Design the outer cap for an idling track wheel, 240 a year, which holds the wheel on its hub and closes its bearing against mud. Take the floor of the wheel's 64 mm recess as zero: below it lies a 6 mm lip with a 47 mm hole, and under the lip are the hub's face, 62 mm across, with three M3 threads on a 55 mm circle, and the outer ring of the bearing, 47 mm outside and 36 mm inside. A 35 mm washer on the axle's end stands up to 1.5 mm below zero and turns relative to the cap, which may rise 4 mm above zero; a kerb can push the wheel outward with 520 N at its rim, 90 mm from the axle's middle.

The cap must clamp the wheel's lip, keep the bearing in place and clear the washer. One turned piece of 6061 does all three.

Its disc is 63.4 mm across and 3 mm thick, thick enough to sink the heads of the M3 screws and still keep 1.3 mm beneath them. Nothing then stands proud to catch on a kerb. A ring on its inner side, 46.9 mm outside and 6 mm long, centres it in the lip and reaches the bearing. The ring's 42 mm bore means it touches only the outer ring and passes round the 35 mm washer.

The kerb's push at the rim tips the wheel about the far edge of the hub's face, 121 mm away, with 63 N m. If the screw nearest the push, 58.5 mm from that edge, held this alone, it would carry 1.08 kN, or 215 MPa on 5 mm². Stainless screws A2-70 yield at 450 MPa, so they hold.

The part in build123d (millimetres):

```python
"""Hub cap. z runs outward along the axle; the floor of the wheel's recess, the brief's zero, is at z = 240."""

import math
from build123d import *

HUB_D = 64
CLEAR = {2: 2.4, 2.5: 2.9, 3: 3.4, 4: 4.5, 5: 5.5, 6: 6.6, 8: 9}
HEAD = {2: 3.8, 2.5: 4.5, 3: 5.5, 4: 7, 5: 8.5, 6: 10, 8: 13}


def sin(a):
    return math.sin(math.radians(a))


def cos(a):
    return math.cos(math.radians(a))


def ring_of(d, count, start=0, at=(0, 0)):
    return [(at[0] + d / 2 * cos(start + 360 * k / count), at[1] + d / 2 * sin(start + 360 * k / count)) for k in range(count)]


CAP_SCREWS = ring_of(55, 3)


def unit(way):
    return Vector(*[float(way[0] + "1") * (way[1] == a) for a in "XYZ"])


def spot(axis, level, p):
    return Vector(*{"X": (level, *p), "Y": (p[0], level, p[1]), "Z": (*p, level)}[axis[-1]])


def turned(profile):
    """A solid about Z through (diameter, z) corners; a third number chamfers that corner."""
    corners, flat = [], [Vector(p[0] / 2, 0, p[1]) for p in profile]
    for k, p in enumerate(profile):
        sides = flat[k - 1], flat[(k + 1) % len(flat)]
        corners += [flat[k] + (q - flat[k]).normalized() * p[2] for q in sides] if len(p) > 2 else [flat[k]]
    return Solid.revolve(Face(Wire.make_polygon(corners)), 360, Axis.Z)


def spin(profile, way="+Z", at=(0, 0), mode=Mode.ADD):
    """Revolves the profile about an axis through "at"; its z is the coordinate along that axis."""
    add(Plane(spot(way, 0, at), z_dir=unit(way)).location * turned(profile), mode=mode)


def sink(way, level, places, steps):
    """Holes that go in along "way" from "level", through (diameter, depth) corners."""
    tool = turned([(0, 0), *steps, *([(0, steps[-1][1])] if steps[-1][0] else [])])
    add([Plane(spot(way, level, p), z_dir=unit(way)).location * tool for p in places], mode=Mode.SUBTRACT)


def clear(way, level, places, m, depth, head=0):
    """Clearance holes for M screws; head: the depth of a counterbore, or "sunk" for a countersink."""
    d, wide = CLEAR[m], max(HEAD[m] + 1, 5)
    mouth = [(2.24 * m, 0), (d, (2.24 * m - d) / 2)] if head == "sunk" else [(wide, 0), (wide, head), (d, head)] if head else [(d, 0)]
    sink(way, level, places, [*mouth, (d, depth)])


with BuildPart() as cap:
    spin([(0, 240), (42, 240), (42, 234), (46.9, 234, 0.4), (46.9, 240), (HUB_D - 0.6, 240), (HUB_D - 0.6, 243, 0.5), (0, 243)])
    clear("-Z", 243, CAP_SCREWS, 3, 3, "sunk")

result = cap.part
```
